A toy's upright drive shaft ends just above its wheel axle and must turn that axle at half speed. Design the gear at the shaft's foot. Heights are from the axle's centre.

- Shaft: 2 mm, knurled, from 3.6 mm up to 9.9 mm, where it steps out to 3.2 mm.
- Roof of the wheel housing: at 10.2 mm, with a 3.4 mm hole for the shaft. The shaft mustn't lift out through it.
- Face gear on the axle: 20 teeth, module 0.5, 20°, in a band from 4.75 to 6.1 mm high. Its tooth roots stand 3.12 mm from the shaft's axis and its tips 2.2 mm. They'll be shaped to your profile.
- Face gear's hub: 2.3 mm radius round the axle.

Normal torque is up to 3 mN m with the tyre slipping. If a child holds the wheel it is 33 mN m for some seconds. Lightly greased, 100,000 a year.

Half speed against 20 teeth means ten. I mould the gear in acetal, for quiet running and because it can be pressed over a knurl.

The toothed part is 4 mm long, from 3.6 to 7.6 mm high, and so covers the face gear's band with more than 1 mm to spare at each end. A profile shift of 0.2 module reduces undercut and leaves 1 mm of wall between root and bore. With a shortened addendum the tips reach 3.02 mm, 0.1 mm short of the face gear's roots.

Above the teeth a plain hub, 4.6 mm across and 2.3 mm long, fills the rest of the 2 mm length. It is pressed up until it meets the shaft's step, so its height needs no gauge. The hub is wider than the roof's 3.4 mm hole and stops 0.3 mm below it, which keeps the shaft from lifting out.

The bore is 0.03 mm under the shaft's size, with lead-ins. A held wheel puts 33/2.5 = 13 N on the teeth.

CAD program (CadQuery, mm):

```python
"""Turret pinion, the gear at the shaft's foot. z = 0 is its lower end, 3.6 mm above the axle's centre; z runs up the shaft."""

import math
import cadquery as cq

KNURL_TIGHT = 0.03
MODULE, PRESSURE_ANGLE, BACKLASH = 0.5, 20, 0.06
TURRET_TEETH = 10
TURRET_PINION_LONG = 4
TURRET_PINION_HUB = 2.3
SHAFT_D = 2
NECK_STEP_D = 3.2


def involute(angle):
    return math.tan(angle) - angle


def tooth_angle(teeth, module, shift, radius, backlash=BACKLASH):
    """Half the angle that a tooth spans at a radius."""
    pitch, pressure = module * teeth / 2, math.radians(PRESSURE_ANGLE)
    thick = module * (math.pi / 2 + 2 * shift * math.tan(pressure)) - backlash
    return thick / (2 * pitch) + involute(pressure) - involute(math.acos(min(pitch * math.cos(pressure) / radius, 1)))


def gear_outline(teeth, module=MODULE, shift=0, addendum=1, backlash=BACKLASH):
    """Involute teeth, the first on +x."""
    pitch = module * teeth / 2
    root, tip = pitch + module * (shift - 1.25), pitch + module * (shift + addendum)
    foot = max(root, pitch * math.cos(math.radians(PRESSURE_ANGLE)))
    middle = (foot + tip) / 2
    spot = lambda radius, angle: (radius * math.cos(angle), radius * math.sin(angle))
    top, half, bottom = (tooth_angle(teeth, module, shift, r, backlash) for r in (tip, middle, foot))
    step = 2 * math.pi / teeth
    outline = cq.Workplane("XY").moveTo(*spot(root, -bottom))
    for k in range(teeth):
        a = k * step
        if k > 0:
            outline = outline.lineTo(*spot(root, a - bottom))
        if foot > root:
            outline = outline.lineTo(*spot(foot, a - bottom))
        outline = (
            outline.threePointArc(spot(middle, a - half), spot(tip, a - top))
            .lineTo(*spot(tip, a + top))
            .threePointArc(spot(middle, a + half), spot(foot, a + bottom))
        )
        if foot > root:
            outline = outline.lineTo(*spot(root, a + bottom))
    return outline.close()


def shaft_bore(z0, z1, fit=-KNURL_TIGHT, d=SHAFT_D):
    """A bore for a shaft, with a lead-in at each end."""
    radius = (d + fit) / 2
    return (
        cq.Workplane("XZ")
        .polyline([(0, z0), (radius + 0.2, z0), (radius, z0 + 0.3), (radius, z1 - 0.3), (radius + 0.2, z1), (0, z1)])
        .close()
        .revolve(360, (0, 0, 0), (0, 1, 0))
    )


hub = (
    cq.Workplane("XY")
    .workplane(offset=TURRET_PINION_LONG)
    .circle(NECK_STEP_D / 2 + 0.7)
    .extrude(TURRET_PINION_HUB)
)

result = (
    gear_outline(TURRET_TEETH, shift=0.2, addendum=0.85)
    .extrude(TURRET_PINION_LONG)
    .union(hub)
    .cut(shaft_bore(0, TURRET_PINION_LONG + TURRET_PINION_HUB))
)
```
